The robot's battery slides out at the rear, and its end face should look like part of the body. Design the panel that the battery carries there. It travels with the battery and is handled at every change. 800 a year.

Draw the rear toward −y, from the ground below the drive axle's middle:
- Battery's end face: flat, 160 wide, at y −444, with M4 threads 9 deep at x ±62, z 95 and 140
- Battery: 5 kg, with 0.5 of play to each side between its tray's walls, which end at y −418
- Hand grip in the battery: a plain pocket without a lip, 80 wide, z 110 to 140, reached through your panel
- Body surface: y −454.5 at the middle of its lower edge (z 50.5), bowed R1000, leaning in by 2 up to a crease of R4 at z 157
- Recess in the body: floor upright, at y −448.5 at the middle, so 5.7 deep at the foot and about 4 at the top; half width 104 at z 67 and 130 at z 156, lower corners R14. The floor is a ledge 8 wide at the foot and sides, round the battery's opening

Nothing may stand proud of the body, since trolleys hit it. The panel must not catch when the battery goes in slightly crooked.

This panel is knocked and handled, so it is moulded in polycarbonate, 3 mm thick. It follows the body's bow but lies 0.8 to 2.6 mm below the surface, where a trolley meets the shell first.

A gap of 0.5 mm to the recess all round lets it enter with a battery that runs straight. A crooked one can stand over 0.6 mm to one side here, 0.5 from its play and the rest from its slant, and then a square edge would catch. The back therefore has a 1 mm chamfer round its edge, which takes in a panel up to 1.5 mm to one side. It narrows to about 0.3 mm in the lower corners, where a sideways shift closes less of the gap. At the full 3 mm, only 0.1 mm would be left to the ledge, and the edge could land before the battery is home. So a rim 9 mm wide at the foot and sides is 0.5 mm thinner, which leaves 0.6 mm.

The battery's face is flat and the panel curved, so a space of up to 4.6 mm lies between them. Four round pads, about 11 mm across, bridge it at the screws. Each M4 then clamps solid plastic against the battery and does not bend the panel. The button heads, 2.2 mm high, sit in 8.4 mm pockets, 2 mm deep at their middle. The body leans in, so in pockets of 1 mm the upper two would stand about 0.1 mm proud of its outline, which is not allowed. At 2 mm all heads lie about 0.9 mm or more inside, and M4 × 12 screws reach 8.3 mm into the 9 mm threads.

An 80 × 24 mm slot with round ends opens onto the grip. The grip has no lip, so the fingers pull on the slot's upper edge, and the panel carries the battery. Its 50 N, spread over the slot, would bend a plain strip of 21.5 × 3 mm between the upper screws with 33 MPa (1050 N mm on 32 mm³). A jerk of twice that would reach 65 MPa, and polycarbonate yields at about 60. So this strip has three ribs along its back from screw to screw, 1.8 mm thick and reaching to 0.3 mm from the battery's face; they bring the jerk down to 33 MPa (2100 N mm on 63 mm³). They stand above the grip, so that the fingers still reach behind the slot's edge.

The model, in CadQuery:

```python
"""Battery door. The panel on the battery's end face, drawn with the robot's rear toward -y and z up from the ground."""

import math
import cadquery as cq

CLEAR = {3: 3.4, 4: 4.5, 5: 5.5, 6: 6.6, 8: 9}  # clearance holes
GLUE = 0.1  # from the recess's floor out to the panel's back at its full thickness; the rim leaves RIM_THIN more
BODY_L, BODY_BOW = 909, 1000
BAND_IN = 6
BAND_TOP = 156
PANEL_Z = 67
PANEL_R = 14
PANEL_T = 3
PANEL_GAP = 0.5
PANEL_X = (104, 130)  # half width at the foot and at the top
GRIP_W, GRIP_H, GRIP_Z = 80, 24, 122  # finger slot of the battery door
DOOR_SCREWS = [(x, z) for x in (-62, 62) for z in (95, 140)]
BATTERY_Y = 444
RIM_W, RIM_THIN, RIM_BEVEL = 9, 0.5, 1  # the back's edge is thinner and bevelled, for a battery that goes in crooked
RIB_Z, RIB_T, RIB_GAP = (142, 148, 152.5), 1.8, 0.3  # above the grip; the gap is to the battery's face

BOW_Y = BODY_BOW - BODY_L / 2  # axis of the bowed rear end
BACK_R = BODY_BOW - BAND_IN + GLUE  # radius of the panel's back


def panel_face(grow, top):
    """The panel's trapezium, seen from outside."""
    foot, head = PANEL_X
    slope = (head - foot) / (BAND_TOP - PANEL_Z)
    (x0, z0), (x1, z1) = (
        (foot + grow * math.hypot(1, slope) + slope * (z - PANEL_Z), z)
        for z in (PANEL_Z - grow, top)
    )
    return (
        cq.Sketch()
        .polygon([(-x0, z0), (x0, z0), (x1, z1), (-x1, z1), (-x0, z0)])
        .vertices("<Y")
        .fillet(PANEL_R + grow)
        .reset()
    )


def panel_prism(grow, top):
    """The trapezium drawn through the wall."""
    return (
        cq.Workplane("XZ")
        .workplane(offset=BODY_L / 2 - 45)
        .placeSketch(panel_face(grow, top))
        .extrude(55)
    )


def panel_blank():
    wall = (
        cq.Workplane("XY", origin=(0, BOW_Y, 0))
        .circle(BACK_R + PANEL_T)
        .circle(BACK_R)
        .extrude(200)
    )
    return panel_prism(-PANEL_GAP, BAND_TOP - PANEL_GAP).intersect(wall)


DOOR_FACE = BODY_L / 2 - BAND_IN + GLUE + PANEL_T
DOOR_SEAT = DOOR_FACE - DOOR_SCREWS[0][0] ** 2 / BODY_BOW / 2 - 2  # where the screws' heads lie, inside the leaning body


def door_pads():
    pad = cq.Solid.makeCone(5.6, 5.9, 4)
    return (
        cq.Workplane("XZ", origin=(0, -BATTERY_Y, 0))
        .pushPoints(DOOR_SCREWS)
        .eachpoint(lambda loc: pad.moved(loc), True)
    )


def door_rib(z):
    """Stiffens the strip that the hand pulls on, from screw to screw, and has draft."""
    x = DOOR_SCREWS[-1][0]
    tip, root = -BATTERY_Y - RIB_GAP, -BATTERY_Y - 5
    w = RIB_T / 2
    return (
        cq.Workplane("YZ", origin=(-x, 0, 0))
        .polyline([(tip, z - w + 0.04), (root, z - w), (root, z + w), (tip, z + w - 0.04)])
        .close()
        .extrude(2 * x)
    )


def rim_room():
    """What the rim leaves free behind it, with the bevels at the foot and the top."""
    r, foot, top = BACK_R + RIM_THIN, PANEL_Z + PANEL_GAP, BAND_TOP - PANEL_GAP
    room = (
        cq.Workplane("XZ", origin=(0, BOW_Y, 0))
        .polyline([
            (0, foot - 1),
            (r + RIM_BEVEL + 1, foot - 1),
            (r, foot + RIM_BEVEL),
            (r, top - RIM_BEVEL),
            (r + RIM_BEVEL + 1, top + 1),
            (0, top + 1),
        ])
        .close()
        .revolve(360, (0, 0), (0, 1))
    )
    return room.cut(panel_prism(-PANEL_GAP - RIM_W, top - 1.5))


def side_bevel():
    """A body that widens outward at 45 degrees from the rim's slanted sides, which lie further in at the top."""
    foot, head = (BODY_L / 2 - BAND_IN + GLUE + RIM_THIN - x ** 2 / BODY_BOW / 2 for x in PANEL_X)
    lean = (foot - head) / (BAND_TOP - PANEL_Z)
    edges = cq.Plane((0, -foot - lean * PANEL_Z, 0), (1, 0, 0), (0, -1, lean))
    inner, outer = (panel_face(out - RIM_BEVEL - PANEL_GAP, BAND_TOP + 6) for out in (-4, 20))
    return (
        cq.Workplane(edges)
        .workplane(offset=-4)
        .placeSketch(inner, outer.moved(cq.Location((0, 0, 24))))
        .loft(ruled=True)
    )


part = panel_blank().intersect(side_bevel()).cut(rim_room()).union(door_pads())
for z in RIB_Z:
    part = part.union(door_rib(z))

grip = (
    cq.Workplane("XZ", origin=(0, -BATTERY_Y, 0))
    .center(0, GRIP_Z)
    .slot2D(GRIP_W, GRIP_H)
    .extrude(12)
)
part = part.cut(grip)

result = (
    part.copyWorkplane(cq.Workplane("XZ", origin=(0, -DOOR_SEAT - 3, 0)))
    .pushPoints(DOOR_SCREWS)
    .cboreHole(CLEAR[4], 8.4, 3)
)
```
